- Job: the upper plate of a drone's hub. It ties six arm roots together from above and carries the flight electronics.
- Datum: hub centre; angles from the x axis.
- Roots: every 60° from 0°, with M4 threads at radius 116 and 128, 20 mm either side of the arm's line. At full thrust each pushes inward with 700 N.
- Side panels: tabs 2 x 20 mm at radius 122, midway between the roots.
- Posts from the floor below: M3 at radius 118, at 42, 138, 219 and 321°.
- Four rubber dampers with 7 mm necks at (±33, ±22).
- Each arm's power plug sits below at radius 50 and must be reachable from above; its signal lead also passes up here.
- A cover drops over the edge. Its inside is at least 134.7 mm from the centre at the roots and 141.3 mm midway between them.
- Needed: 300 a year.

Six equal pushes toward the centre call for a flat plate in compression, so this is 2 mm 6061 sheet, laser-cut and anodised.

A window 60 x 26 mm over each arm, from radius 42 to 102, gives access to the plug and lets the signal lead through. The windows leave six spokes between them. Each spoke takes a share from two arms, 2 x 700 / (2 cos 30°) = 808 N. Its narrowest section is at least 18 mm wide even beside a damper hole, so the stress is 808 / 36 = 22 MPa, far below yield. Buckling comes much nearer. A solid 2 mm disc, hinged at the inner screws, has a bending stiffness of 51 600 N mm and buckles at 4.2 x 51 600 / 116² = 16 N per mm of rim; the roots push with 6 x 700 / (2π x 116) = 5.8 N/mm. The windows take up to half of the metal on a circle, which leaves roughly 8 N/mm, 1.4 times the load. The two rows of screws in each root also clamp the rim, which adds to that. The windows' corners have 8 mm radii.

The edge stands at 134 mm at the roots and 140.6 mm between them, which leaves about 0.7 mm to the cover. Tab slots are 2.4 x 20.4 mm. The four post holes repeat the posts' uneven angles.

The part in FreeCAD (millimetres):

```python
"""Deck."""

import FreeCAD as App
import Part
from FreeCAD import Vector
from math import cos, radians, sin

CLEAR_M3 = 3.4
CLEAR_M4 = 4.5
ARMS = range(6)
ARM_ANGLES = [(240 - 60 * k) % 360 for k in ARMS]
ROOT_Z = 597
BELLY_Z, BELLY_T = 563, 3
DECK_Z, DECK_T = 622, 2
FLOOR_Z = BELLY_Z + BELLY_T
HUB_ROWS = [(FLOOR_Z, 129), (ROOT_Z, 141), (DECK_Z, 137)]  # height, radius at which a side panel meets a root
FACET_RISE, FACET_RUN = 11.5, 23.5
SHELL_WALL = 2
PANEL_BACK = 121
TAB_W = 20
TAB_PLAY = 0.2
DECK_INSET = 3
WINDOW_FROM, WINDOW_TO, WINDOW_W = 42, 102, 26
POST_R = 118
POST_ANGLES = (42, 138, 219, 321)  # the pair at 42 and 138° stands closer, so that the cover fits one way only
ROOT_W = 54
ROOT_SCREW_Y = 20
ROOT_TOP_SCREWS = (116, 128)
DAMPER_AT = (33, 22)
DAMPER_NECK = 7

Z_AXIS = Vector(0, 0, 1)


def turn(point, angle):
    x, y = point
    return x * cos(radians(angle)) - y * sin(radians(angle)), x * sin(radians(angle)) + y * cos(radians(angle))


def ring_of(radius, angles):
    return [turn((radius, 0), a) for a in angles]


def corners(x, y):
    return [(x, y), (-x, y), (-x, -y), (x, -y)]


def panel_line(radius):
    """The three facets between two roots, for a panel that faces +x."""
    x, y = turn((radius, ROOT_W / 2), -30)
    return [(x, y), (x + FACET_RISE, y + FACET_RUN), (x + FACET_RISE, -y - FACET_RUN), (x, -y)]


def hub_outline(radius, inset, rounding):
    """The convex outline of the hub, moved inwards and with rounded corners."""
    points = [Vector(*turn(p, 30 + 60 * k), 0) for k in ARMS for p in panel_line(radius)]
    normals = [(b - a).cross(Z_AXIS).normalize() for a, b in zip(points, points[1:] + points[:1])]
    arcs = []
    for point, before, after in zip(points, normals[-1:] + normals[:-1], normals):
        middle = before + after
        centre = point - middle * ((inset + rounding) / (1 + before.dot(after)))
        middle.normalize()
        arcs.append((centre + before * rounding, centre + middle * rounding, centre + after * rounding))
    edges = []
    for arc, following in zip(arcs, arcs[1:] + arcs[:1]):
        edges.append(Part.Arc(*arc).toShape())
        edges.append(Part.LineSegment(arc[2], following[0]).toShape())
    return Part.Face(Part.Wire(edges))


def polar_box(radius, length, width, angle, rounding=0):
    """A cutter through the deck, centred at a radius and turned about the hub's axis."""
    box = Part.makeBox(length, width, DECK_T + 2, Vector(radius - length / 2, -width / 2, -1))
    if rounding:
        box = box.makeFillet(rounding, [e for e in box.Edges if e.BoundBox.ZLength > DECK_T])
    return box.rotated(Vector(0, 0, 0), Z_AXIS, angle)


def tab_slots():
    return [
        polar_box(PANEL_BACK + SHELL_WALL / 2, SHELL_WALL + 2 * TAB_PLAY, TAB_W + 2 * TAB_PLAY, 30 + 60 * k)
        for k in ARMS
    ]


def root_screws(radii):
    return [turn((r, side * ROOT_SCREW_Y), a) for a in ARM_ANGLES for r in radii for side in (-1, 1)]


POSTS = ring_of(POST_R, POST_ANGLES)

deck = hub_outline(HUB_ROWS[-1][1], DECK_INSET, 4).extrude(Vector(0, 0, DECK_T))

cutters = tab_slots()
for k in ARMS:  # over the arms' plugs
    cutters.append(polar_box((WINDOW_FROM + WINDOW_TO) / 2, WINDOW_TO - WINDOW_FROM, WINDOW_W, 60 * k, 8))
for places, d in ((root_screws(ROOT_TOP_SCREWS), CLEAR_M4), (POSTS, CLEAR_M3), (corners(*DAMPER_AT), DAMPER_NECK)):
    for x, y in places:
        cutters.append(Part.makeCylinder(d / 2, DECK_T + 2, Vector(x, y, -1)))

result = deck.cut(cutters)
Part.show(result)
```
